A servo reads its position from a potentiometer under the output gear. Design the link between the two.

The gear's socket opens downward: 4.2 mm round with two flats 3.8 mm apart, 3.5 mm deep. Take its mouth as z = 0. The potentiometer's shaft enters 3 mm deep. It is 2 mm across with one flat, 0.5 mm from the axis, and the flat ends in a shoulder at z = 0.

The link turns 135 degrees each way and carries only the sensor's friction. Any play between gear and shaft makes the servo hunt. The shaft must bear neither the force that presses the link into the gear nor the gear's end load. The link goes into the gear first, and the shaft is pushed in later. Greasy, indoors; 30,000 a year.

No play matters more than strength here, so every fit is tight and the material has to give. I mould the piece in acetal.

Outside it follows the socket: 4.24 mm round and 3.88 mm over the flats, a squeeze of 0.04 and 0.08 mm. It is 3 mm long and pressed down to the socket's floor, so its lower end stays 0.5 mm above the shaft's shoulder. The press-in force therefore goes into the gear, and the potentiometer's shaft feels only the ribs' friction as it is pushed in.

A bore tight all round would stretch the wall and make the shaft hard to push in. The bore is therefore 0.1 mm clear all round, and five small crush ribs reach inward, two on the flat and three on the round side. Each bites 0.04 mm as moulded. The squeeze in the socket closes the bore by up to about 0.04 mm a side, so in the gear they bite up to about 0.08 mm, and between them the bore is still about 0.06 mm clear. The shaft is held over 2.5 mm of its length.

CAD program (FreeCAD, mm):

```python
"""Coupler. Its lower end is z = 0 here, 0.5 mm above the socket's mouth; the chamfered end goes into the socket first."""

import math
import FreeCAD as App
import Part
from FreeCAD import Vector

PRESS_PLASTIC = 0.04
EDGE_BREAK = 0.15
SOCKET_D = 4.2
SOCKET_W = 3.8
POT_SHAFT_D, POT_SHAFT_FLAT = 2, 0.5
COUPLER_D, COUPLER_L = SOCKET_D + PRESS_PLASTIC, 3
COUPLER_GRIP = 0.08  # tight on the flats inside and outside: play here would make the servo hunt
COUPLER_RELIEF, CRUSH_RIB_R, CRUSH_RIB_SPAN, CRUSH_RIB_ANGLES = 0.2, 0.2, 1.1, (200, 270, 340)


def flatted_face(d, flat, tight=0.0):
    """A shaft's end with its flat so far from the axis, or the hole that is so much tighter."""
    r = (d - tight) / 2
    y = flat - tight / 2
    x = math.sqrt(r**2 - y**2)
    left, right = Vector(-x, y, 0), Vector(x, y, 0)
    arc = Part.Arc(left, Vector(0, -r, 0), right).toShape()
    return Part.Face(Part.Wire([arc, Part.makeLine(right, left)]))


def two_flats_face(d, across):
    r = d / 2
    y = across / 2
    x = math.sqrt(r**2 - y**2)
    a, b, c, e = Vector(x, -y, 0), Vector(x, y, 0), Vector(-x, y, 0), Vector(-x, -y, 0)
    return Part.Face(Part.Wire([
        Part.Arc(a, Vector(r, 0, 0), b).toShape(),
        Part.makeLine(b, c),
        Part.Arc(c, Vector(-r, 0, 0), e).toShape(),
        Part.makeLine(e, a),
    ]))


coupler = two_flats_face(COUPLER_D, SOCKET_W + COUPLER_GRIP).extrude(Vector(0, 0, COUPLER_L))
top_edges = [e for e in coupler.Edges if e.CenterOfMass.z > COUPLER_L - 0.01]
coupler = coupler.makeChamfer(EDGE_BREAK, top_edges)

# only crush ribs grip the shaft, so that the wall isn't stretched
bore = flatted_face(POT_SHAFT_D, POT_SHAFT_FLAT, -COUPLER_RELIEF).extrude(Vector(0, 0, COUPLER_L))
stand_off = CRUSH_RIB_R - COUPLER_GRIP / 2
ribs = [Part.makeCylinder(CRUSH_RIB_R, COUPLER_L, Vector(side * CRUSH_RIB_SPAN / 2, POT_SHAFT_FLAT + stand_off, 0))
        for side in (-1, 1)]
ribs += [Part.makeCylinder(CRUSH_RIB_R, COUPLER_L, Vector(POT_SHAFT_D / 2 + stand_off, 0, 0))
         .rotated(Vector(0, 0, 0), Vector(0, 0, 1), a) for a in CRUSH_RIB_ANGLES]
for rib in ribs:
    bore = bore.cut(rib)

result = coupler.cut(bore)
Part.show(result)
```
